This axle carries two small wheels and one bevel gear in the drive of a toy robot. All lengths are in mm along it from its middle, where an upright shaft's axis crosses it.

- Bearings: moulded bores 2.6 across, from 8.2 to 9.6 on each side. They also limit its end play.
- Gear: 2.44 bore, from 3.2 to 8.1 on one side, pressed on from the end. It must stop at 3.2 exactly.
- Wheels: blind 1.94 bores, from 9.85 to 14.8 on both sides, pressed on.
- The upright shaft's gear passes 2.5 above the axis near the middle.
- Torque is 61 mN m when stalled, possibly all through one wheel. The wheels carry 3.4 N between them.
- Runs in grease at about 135 rpm.
- 100,000 a year.

The gear and the wheels go on from the ends and differ in bore, so the axle steps down outward: 3.5 mm in the middle, 2.5 mm at gear and bearings, 2.0 mm at the wheels. At this volume such steps are cold headed from steel wire with no cutting waste.

The 3.5 mm collar runs from 3.2 mm on the gear's side to 8.1 mm on the other. One end stops the gear. The other stands 0.1 mm from its bearing, as does the gear's hub on its own side, so the axle is located both ways. The collar passes under the upright gear with about 0.75 mm to spare.

The wheel seats are knurled to about 2.25 mm. The gear's 2.44 mm bore passes over that without being cut. The gear's own seat passes the whole torque, and a plain press of 0.06 mm in an acetal gear relaxes with time and may slip in the grease. New, it grips with 34 MPa at most, which at a friction of 0.05 holds 0.05 x 34 x π x 2.5² x 4.9 / 2 = 82 mN m. Creep can halve that, to a third less than the 61. So this seat is knurled too, to about 2.75 mm and only from 3.7 to 7.6 mm, so that the bearing runs on plain steel. Its 16 ridges bite about 0.15 mm deep and press on the acetal with 61 / (1.3 x 16 x 0.15 x 3.9) = 5 MPa, which is little. The knurls are rolled after heading, which sinks their grooves as far as it raises their ridges. The thinnest seat is 1.75 mm across its grooves and sees 61 / 1.05 = 58 MPa in torsion, which is little for steel. The ends are chamfered by 0.3 mm to lead into the wheels.

The model, in CadQuery:

```python
"""Axle, with rolled knurls under the gear and the wheels."""

import math
import cadquery as cq

LEAD_IN = 0.3  # chamfer on the axle's ends
WHEEL_X = 13.2
WHEEL_W = 5
SHAFT_D = 2
HUB_L = 0.85
JOURNAL_D = 3.5
MITRE_SEAT = 2.5
BLIND_END = 0.9
MITRE_FACE = 3.2
MITRE_HUB = 8.1
WHEEL_HUB, AXLE_END = WHEEL_X - WHEEL_W / 2 - HUB_L, WHEEL_X + WHEEL_W / 2 - BLIND_END
SHAFT_TAPER = 0.4
KNURL_PITCH, KNURL_RISE = 0.5, 0.25  # round the seat, and over its diameter
KNURL_INSET = 0.5  # plain seat left at each end of a knurl


def axle_profile():
    """Radius and length from the middle. The collar stops the mitre gear, which passes clear over the wheel's knurl."""
    def end(way):
        return [
            (MITRE_SEAT / 2, way * (WHEEL_HUB - SHAFT_TAPER)),
            (SHAFT_D / 2, way * WHEEL_HUB),
            (SHAFT_D / 2, way * (AXLE_END - LEAD_IN)),
            (SHAFT_D / 2 - LEAD_IN, way * AXLE_END),
            (0, way * AXLE_END),
        ]

    return end(-1)[::-1] + [
        (MITRE_SEAT / 2, -MITRE_HUB),
        (JOURNAL_D / 2, -MITRE_HUB),
        (JOURNAL_D / 2, MITRE_FACE),
        (MITRE_SEAT / 2, MITRE_FACE),
    ] + end(1)


def knurl_section(d):
    """Across a knurl on a seat of diameter d: its ridges rise as far as its grooves sink."""
    count, radii = round(math.pi * d / KNURL_PITCH), ((d + KNURL_RISE) / 2, (d - KNURL_RISE) / 2)
    return [
        (radii[k % 2] * math.cos(math.pi * k / count), radii[k % 2] * math.sin(math.pi * k / count))
        for k in range(2 * count)
    ]


profile = axle_profile()
knurled = [
    (MITRE_SEAT, MITRE_FACE, MITRE_HUB),
    (SHAFT_D, WHEEL_HUB, AXLE_END),
    (SHAFT_D, -AXLE_END, -WHEEL_HUB),
]  # diameter, start and end of each seat

part = cq.Workplane("XZ").polyline(profile).close().revolve(360, (0, 0, 0), (0, 1, 0))

for d, start, end in knurled:  # the plain seat is cut back to a core, and the knurl put round it
    length = end - start - 2 * KNURL_INSET
    seat = cq.Workplane("XY", origin=(0, 0, start + KNURL_INSET))
    part = part.cut(seat.circle(d).circle(d / 4).extrude(length))
    part = part.union(seat.polyline(knurl_section(d)).close().extrude(length))

result = part
```
